A crawler's camera housing tilts between two fork arms, and this is its upper pivot, fixed in the fork. Heights count from the camera's centre. The housing holds a thin ball bearing, 10 mm bore, from 19.2 to 22.2 mm, and a lip seal for a 12 mm shaft from 22.5 to 25 mm. The fork arm has a 15 mm bore from 25.5 to 32 mm and, on its outer face, three M2 threads on a 21 mm circle. A slip ring 7.9 mm across and 20 mm long must sit on the axis, starting at 19.4 mm. The housing is already in the fork when the pivot goes in. A jolt loads it with 45 N at most; the seal keeps sewage from gas at 1 bar. 300 a year.

Because the housing is in place first, the pivot must enter from outside the fork. Its diameters therefore step down inward: a 27 mm flange, 14.96 mm in the fork, 12 mm under the seal and 9.99 mm in the bearing, which slides on by hand. I turn it from 303 stainless, so the seal runs on a surface that doesn't rust.

An 8 mm bore runs right through for the slip ring. It leaves a wall of only 1 mm in the bearing, but 45 N bends the shaft with less than 5 MPa.

The 2 mm flange takes three countersunk M2 screws. A groove for a 1 mm O-ring lies 29 mm up, in the thick part of the shaft, and seals the fork's bore. The shoulder above the bearing leaves it 0.1 mm of float, so that the two pivots can't pinch the housing. Chamfers on every step protect the seal as the pivot slides in.

The part in build123d (millimetres):

```python
"""Upper tilt trunnion."""

from collections import namedtuple
from build123d import *

CUT = Mode.SUBTRACT
UP = (0, 0, 1)
Screws = namedtuple("Screws", "kind d length grip places")  # grip: from the screw's seat to the tapped face
CSK = "ISO10642"


def ring_of(radius, count, z=0, start=0):
    return [Rot(0, 0, start + k * 360 / count) * Pos(radius, 0, z) for k in range(count)]


CLEARANCE = {1.6: 1.8, 2: 2.2, 2.5: 2.7, 3: 3.2, 4: 4.3, 5: 5.3}  # ISO 273, fine; medium for M1.6
GROOVE = {1: (1.3, 0.78), 1.5: (2.1, 1.15)}  # seal cord: width and depth of its groove
PLAY = 0.04
LEAD_IN = 0.4
FORK_GAP = 25.5
TRUNNION_SEAT = 32
TILT_BEARING_Z = 19.2
TILT_RING_BORE = 8
TILT_JOURNAL = 9.99
TILT_FLOAT = 0.1
TILT_TRACK = 12
TILT_TRUNNION_SCREWS = Screws(CSK, 2, 5, 2, ring_of(10.5, 3, TRUNNION_SEAT + 2, -90))


def disc(d, u=0, v=0):
    with BuildSketch() as sketch:
        with Locations((u, v)):
            Circle(d / 2)
    return sketch.sketch


def along_z(sketch, z0, z1, mode=Mode.ADD):
    """Extrudes a sketch in (x, y)."""
    extrude(Plane.XY.offset(min(z0, z1)) * sketch, abs(z1 - z0), dir=UP, mode=mode)


def turned(*corners, at=(Location(),), mode=Mode.ADD):
    """Revolves corners (diameter, z) about z, at each place; a third number chamfers that corner."""
    spots, points = [Vector(c[0] / 2, 0, c[1]) for c in corners], []
    for k, corner in enumerate(corners):
        beside = (spots[k - 1], spots[(k + 1) % len(spots)])
        points += [spots[k] + (other - spots[k]).normalized() * corner[2] for other in beside] if len(corner) == 3 else [spots[k]]
    solid = Solid.revolve(Face(Wire.make_polygon(points)), 360, Axis.Z)
    add([place * solid for place in at], mode=mode)


def bored(places, *steps, lead=LEAD_IN):
    """A stepped hole with flat floors: (diameter, depth) from the mouth inward."""
    corners, top = [(0, 0), (steps[0][0] + 2 * lead, 0)][: 2 if lead else 1], lead
    for d, depth in steps:
        corners += [(d, -top), (d, -depth)]
        top = depth
    turned(*corners, (0, -top), at=places, mode=CUT)


def spread(screws, frames):
    return [frame * place for frame in frames for place in screws.places]


def countersink(d):
    """Across the mouth, for a head to ISO 10642."""
    return 2.24 * d + 0.04


def cleared(screws, frames=(Location(),), counterbore=0):
    """The clearance holes for these screws, countersunk or counterbored."""
    d, wide = CLEARANCE[screws.d], countersink(screws.d)
    if screws.kind == CSK:
        mouth = [(0, 0), (wide, 0), (d, (d - wide) / 2)]
    elif counterbore:
        mouth = [(0, counterbore), (2 * screws.d, counterbore), (2 * screws.d, 0), (d, 0)]
    else:
        mouth = [(0, 0), (d, 0)]
    turned(*mouth, (d, -screws.grip), (0, -screws.grip), at=spread(screws, frames), mode=CUT)


def o_ring_groove(bore, z, cord):
    width, depth = GROOVE[cord]
    along_z(disc(bore + 1) - disc(bore - 2 * depth), z - width / 2, z + width / 2, CUT)


TILT_O_RING_Z = 29


def tilt_trunnion(end):
    d, shoulder = 15 - PLAY, TILT_BEARING_Z + 3 + TILT_FLOAT
    turned((0, end), (TILT_JOURNAL, end, 0.3), (TILT_JOURNAL, shoulder), (TILT_TRACK, shoulder, 0.4), (TILT_TRACK, FORK_GAP), (d, FORK_GAP, 0.4), (d, TRUNNION_SEAT),
           (27, TRUNNION_SEAT), (27, TRUNNION_SEAT + 2, 0.3), (0, TRUNNION_SEAT + 2))
    o_ring_groove(15, TILT_O_RING_Z, 1)
    cleared(TILT_TRUNNION_SCREWS)


with BuildPart() as trunnion:
    tilt_trunnion(TILT_BEARING_Z)
    bored([Pos(0, 0, TRUNNION_SEAT + 2)], (TILT_RING_BORE, 16))

result = trunnion.part
```
